A lifting table for car-body skids stands on levelling feet. At each corner of its base, an outrigger passes the foot's load into an end cross bar.

- Datum: the bar's vertical outer face, 80 mm deep, and its top edge. The face runs out to 505 mm from the table's middle.
- An upright M20 levelling stud stands 40 mm out from the face, 495 mm from the middle. Its nuts have 43 mm flanges. It pushes up with about 7 kN.
- For service, an M16 bolt head stands on top, 52 mm out from the face and 420 mm from the middle, with 5.9 kN.
- A welded-on stiffener closes the underside to a box, open at both ends, from 250 to 460 mm from the middle.
- A 6 mm pad is welded under the flange round the stud, from 460 to 517 mm from the middle and from 8 to 63 mm out from the face. The lower nut bears on it, and it passes the push into the web and the stiffener; the 8 mm flange alone would yield.
- Two corners are left-handed and two right-handed.
- 480 a year, indoors, with dust and wash water.

The stud stands 40 mm off the bar, so 7 kN twists the joint with 280 N·m. The part needs a tall face against the bar and a flat top for the stud and the service bolt. A rolled 70 × 70 × 8 angle in S355 has both: its 70 mm web is welded to the bar, and its flange reaches 30 mm past the stud's axis.

It is sawn to 278 mm, from 242 to 520 mm from the middle. That leaves 25 mm beyond the stud, enough for the nut's 21.5 mm flange radius.

Two 22 mm holes are drilled 40 mm from the heel, each 114 mm from the part's middle. One takes the stud with room for levelling. The other stays empty. Because the pattern is symmetrical, one part serves left and right corners. It is painted after welding.

CAD program (build123d, mm):

```python
"""End outrigger, drawn upside down: its flat top lies on z = 0 and its web points up.

x = 0 is the part's middle, 381 mm from the table's middle; y = 0 is the bar's outer face, and y runs outward.
"""

from build123d import *

ANGLE = 70
ANGLE_T = 8
RAIL_X = 242  # inner end of each outrigger, from the table's middle
OUTRIGGER_Y = 960  # heel of each end outrigger
OUTRIGGER_L = 278
FOOT_X, FOOT_Y = 495, 1000
FOOT_GAUGE = FOOT_Y - OUTRIGGER_Y  # stud from the outrigger's heel
CLEAR = {4: 4.5, 5: 5.5, 8: 9, 10: 11, 12: 13.5, 16: 17.5, 20: 22}  # clearance holes
BOTH = (-1, 1)
OUTRIGGER_STUD = FOOT_X - RAIL_X - OUTRIGGER_L / 2


def angle_section(leg=ANGLE, t=ANGLE_T):
    """Rolled angle about the x axis: heel on the axis, flange along y, web along z."""
    with BuildSketch(Plane.YZ, mode=Mode.PRIVATE) as section:
        Polygon((0, 0), (leg, 0), (leg, t), (t, t), (t, leg), (0, leg), align=None)
    return section.sketch


with BuildPart() as outrigger:
    extrude(angle_section(), amount=OUTRIGGER_L / 2, both=True)
    with BuildSketch():
        with Locations(*[(s * OUTRIGGER_STUD, FOOT_GAUGE) for s in BOTH]):
            Circle(CLEAR[20] / 2)
    extrude(amount=ANGLE_T, mode=Mode.SUBTRACT)

result = outrigger.part
```
